When the drone's parachute opens, a 2 mm cord jerks on the aircraft with up to 300 N, aft and about 17° upward. We need the piece that takes this pull from the cord to a 16 mm carbon sleeve running across the fuselage. Taking the sleeve's axis as datum, a 3 mm plywood shelf has its top 15 mm above it, and a plastic block under the skin reaches from 30 to 39 mm above it. Both can be slotted to suit and bonded to the piece. The skin's outside is 40.6 mm above the axis; its slot may be up to 15 mm long fore and aft, and the cord must run aft clear over the skin. It sits outdoors in sun and rain, and we build 200 a year.

The pull is mostly sideways to an upright piece, so this is a short cantilever in its own plane. A flat plate, edge-on to the pull, suits that and needs only a laser and a tumble to round the eye for the cord.

I use 2.28 mm aluminium, 10 mm wide. The 4.5 mm eye sits 45 mm above the axis, so its lower edge clears the skin by over 2 mm. The block holds the plate 6.3 mm below the eye: 287 N × 6.3 mm / 38 mm³ = 48 MPa. Held only by the shelf, 30 mm down, it would see 227 MPa, close to yield, so the bond in the block matters.

At the bottom a ring with 3.4 mm of wall surrounds the sleeve, with a 16.16 mm bore for the glue. Fillets of 3 mm blend the strip into the ring.

The part in OpenSCAD (millimetres):

```openscad
// Bridle lug. Leads the parachute's pull straight into the wing joiner's sleeve.
//
// Drawn flat, even about z = 0: x points forward and y up. The sleeve's axis stands at x = -313.3, y = 38.8, so LUG_EYE, a height in y, lies 45.2 above it.

$fn = 96;

WING_ROOT = [-262, 73.1, 34.5];
INCIDENCE = 3;
JOINER_X = -51;
JOINER_Z = 7;
SLEEVE_D = 16;
LUG_T = 2.28;
LUG_W = 10;
LUG_EYE = 84;
eps = 0.01;

x = WING_ROOT[0] + JOINER_X * cos(INCIDENCE) - JOINER_Z * sin(INCIDENCE);
z = WING_ROOT[2] + JOINER_X * sin(INCIDENCE) + JOINER_Z * cos(INCIDENCE);

module plan() {
    offset(r = -3) offset(delta = 3) {
        translate([x, z]) circle(SLEEVE_D / 2 + 3.5);
        hull()
            for (y = [z, LUG_EYE])
                translate([x, y]) circle(d = LUG_W);
    }
}

module hole(y, r) {
    translate([x, y, 0])
        cylinder(h = LUG_T + 2 * eps, r = r, center = true);
}

difference() {
    linear_extrude(height = LUG_T, center = true) plan();
    hole(z, SLEEVE_D / 2 + 0.08);
    hole(LUG_EYE, 2.25);
}
```
